Each of a survey boat's two thrusters ends in an outlet that surrounds the propeller, straightens its jet and keeps fingers out. 600 a year.

Distances run aft from the duct's shoulder, on the propeller axis:

- The duct's spigot is 85 mm across and 17 mm long, with a 76 mm bore.
- Two tabs on the shoulder, 10 mm wide and 3 mm long, rise to radius 44.2 mm. They stand 45° below the axis on either side.
- M3 threaded inserts lie at 10 mm, at the same angles.
- The propeller is 74 mm across, its blades between 19 and 34 mm. The shaft ends at 51 mm.
- The hull is 50 mm above the axis.
- A 12 mm finger must not pass from astern.
- The outlet comes off from below with the thruster in place.
- When the boat is set down, up to 95 N presses on it from beneath. Sun and salt water.

ASA keeps its strength in sunlight, and 600 a year justify a mould. The part draws along its axis, so the walls taper that way. The two screw holes lie across the draw and are drilled and countersunk after moulding.

An inner ring carries the duct's 76 mm bore on round the propeller, with 0.8 mm or more at the blade tips. Behind the blades the passage narrows to 66 mm, 75 % of the area, which speeds up the jet. The space between ring and outer skin is cored out, to avoid a thick wall that would sink.

Five vanes at the exit take out swirl and hold a tail cone and a middle ring. The widest radial gap that a finger must pass is 11.3 mm. The cone starts 3.5 mm behind the shaft's end.

The outside is 94 mm across at the shoulder, 3 mm clear of the hull. Two notches fit over the tabs and set the angle. Two countersunk M3 screws enter from below; with them out, the nozzle slides off aft.

The part in FreeCAD (millimetres):

```python
"""Nozzle: x runs forward along the propeller axis from the outlet's aft end, so the duct's shoulder is at x = 65; z is up."""

import math
import FreeCAD as App
import Part
from FreeCAD import Vector

CLEAR = {2: 2.4, 3: 3.4, 4: 4.5, 5: 5.5}  # ISO 273 medium
SINK = 2.24  # ISO 10642 head, times the thread
THRUSTER_Z = 47
DUCT_BORE, DUCT_D, DUCT_SPIGOT = 76, 90, 85
DUCT_X = (48, 65, 124, 146)  # aft end, shoulder, parting line, forward end
DUCT_MOUTH = 82
MOULD_FIT = 0.1
NOZZLE_FIT = 0.35
DRAFT = 0.7
NOZZLE_OUT = [(3, 37), (17, 38), (28, 41.5), (42, 46), (52, 46.8)]
NOZZLE_EXIT, VANES_X = 66, (1.5, 10.5)
NOZZLE_SCREW_X = 55
DIAGONALS = (45, 135, 225, 315)
X_AXIS = Vector(1, 0, 0)


def polygon(corners):
    """A face from its corners (x, y) or (x, y, radius)."""
    points = [Vector(c[0], c[1], 0) for c in corners]
    ends = []
    for i, corner in enumerate(corners):
        p = points[i]
        if len(corner) > 2 and corner[2]:
            r = corner[2]
            u = (points[i - 1] - p).normalize()
            v = (points[(i + 1) % len(points)] - p).normalize()
            half = u.getAngle(v) / 2
            start, end = p + u * (r / math.tan(half)), p + v * (r / math.tan(half))
            middle = p + (u + v).normalize() * (r / math.sin(half) - r)
            ends.append((start, middle, end))
        else:
            ends.append((p,))
    edges = []
    for i, corner in enumerate(ends):
        edges.append(Part.LineSegment(ends[i - 1][-1], corner[0]).toShape())
        if len(corner) > 1:
            edges.append(Part.Arc(*corner).toShape())
    return Part.Face(Part.Wire(edges))


def outline(half):
    """A face that is symmetric about the x axis, from the corners (x, y) of one half."""
    return polygon([(x, -y) for x, y in half] + half[::-1])


def prism(face, z0, z1):
    return face.translated(Vector(0, 0, z0)).extrude(Vector(0, 0, z1 - z0))


def sunk(d, depth=12):
    """A clearance hole, countersunk for ISO 10642."""
    head, hole = SINK * d / 2 + 0.05, CLEAR[d] / 2
    cone = Part.makeCone(hole, head + 1, head + 1 - hole, Vector(0, 0, hole - head))
    return cone.fuse(Part.makeCylinder(hole, depth + hole - head, Vector(0, 0, -depth)))


def radial(x, angle, r):
    """A place on a cylinder about x, so many degrees from the top, with z pointing outward."""
    return App.Placement(Vector(), App.Rotation(X_AXIS, angle)) * App.Placement(Vector(x, 0, r), App.Rotation())


NOZZLE_ANGLES = DIAGONALS[1:3]  # both underneath, so that the nozzle comes off a fouled propeller with the thruster in place
NOZZLE_SCREWS = [radial(NOZZLE_SCREW_X, angle, THRUSTER_Z - 0.25) for angle in NOZZLE_ANGLES]


def lathed(points):
    """A solid of revolution about x, from its half section (x, radius)."""
    return polygon(points).revolve(Vector(), X_AXIS, 360)


def drafted(length):
    return length * math.tan(math.radians(DRAFT))


def nozzle_keys(top, grow=0):
    """Two tabs of the duct that clock the nozzle."""
    tab = prism(outline([(DUCT_X[1] - 3 - grow, 4.7 + grow), (DUCT_X[1], 5 + grow)]), DUCT_MOUTH / 2 - 0.5, top + 1)
    return [tab.rotated(Vector(), X_AXIS, angle) for angle in NOZZLE_ANGLES]


def spline(points, start, end):
    """An edge through points (x, y), with its directions at both ends."""
    curve = Part.BSplineCurve()
    curve.interpolate(Points=[Vector(x, y, 0) for x, y in points],
                      InitialTangent=Vector(*start, 0).normalize(), FinalTangent=Vector(*end, 0).normalize())
    return curve.toShape()


def polyline(*points):
    return Part.makePolygon([Vector(x, y, 0) for x, y in points]).Edges


holes = True

aft, shoulder = DUCT_X[:2]
seat, inner, throat = DUCT_SPIGOT / 2 + NOZZLE_FIT, DUCT_BORE / 2, (VANES_X[1], NOZZLE_EXIT / 2)
lip, ring = (0, NOZZLE_OUT[0][1] - 2.5), (29, inner - drafted(aft - 29))

# the lip's arc leaves the aft end square to the axis
dx, dy = NOZZLE_OUT[0][0] - lip[0], NOZZLE_OUT[0][1] - lip[1]
lip_r = (dx ** 2 + dy ** 2) / (2 * dx)
middle = (math.pi + math.atan2(dy, dx - lip_r)) / 2
lip_arc = Part.Arc(Vector(*lip, 0),
                   Vector(lip[0] + lip_r + lip_r * math.cos(middle), lip[1] + lip_r * math.sin(middle), 0),
                   Vector(*NOZZLE_OUT[0], 0)).toShape()

edges = [spline(NOZZLE_OUT, (1, 0.03), (1, 0.015))]
edges += polyline(NOZZLE_OUT[-1], (shoulder, THRUSTER_Z), (shoulder, seat + 0.6), (shoulder - 0.6, seat), (40, seat - drafted(shoulder - 40)), (33.5, inner + 2.7), (33.5, inner + 1.7),
                  (aft, inner + 1.5), (aft, inner), ring)  # cored out round the propeller's ring
edges.append(spline([ring, throat], (-1, -0.015), (-1, -0.03)))
edges += polyline(throat, (0, throat[1] + 0.2), lip)
edges.append(lip_arc)
nozzle = Part.Face(Part.Wire(edges)).revolve(Vector(), X_AXIS, 360)

tail = lathed([(0, 0), (0, 3, 2), (8, 7.8, 8), (VANES_X[1], 8), (VANES_X[1], 5.6), (8, 5.2), (2.6, 1.8), (2.6, 0)])  # tail cone on five straightening vanes
side = [(VANES_X[0], 3.2), (8, 6.5), (VANES_X[1], 6.5), (VANES_X[1], throat[1] + 1), (VANES_X[0], throat[1] + 1)]
vane = Part.Face(Part.makePolygon([Vector(x, -2, z) for x, z in side + side[:1]])).extrude(Vector(0, 4, 0))
vane = vane.common(prism(outline([(VANES_X[0], 0.7), (VANES_X[1], 1.3)]), 0, DUCT_D))
vanes = [vane.rotated(Vector(), X_AXIS, 72 * k) for k in range(5)]
guard = lathed([(VANES_X[0], 19.8), (VANES_X[1], 19.3), (VANES_X[1], 21.7), (VANES_X[0], 21.2)])  # leaves no gap for a 12 mm finger
nozzle = nozzle.fuse([tail, guard] + vanes).removeSplitter()

cuts = nozzle_keys(THRUSTER_Z + 2, 2 * MOULD_FIT)
if holes:
    cuts += [sunk(3, 6).transformed(place.toMatrix()) for place in NOZZLE_SCREWS]
nozzle = nozzle.cut(cuts).removeSplitter()

result = nozzle
Part.show(result)
```
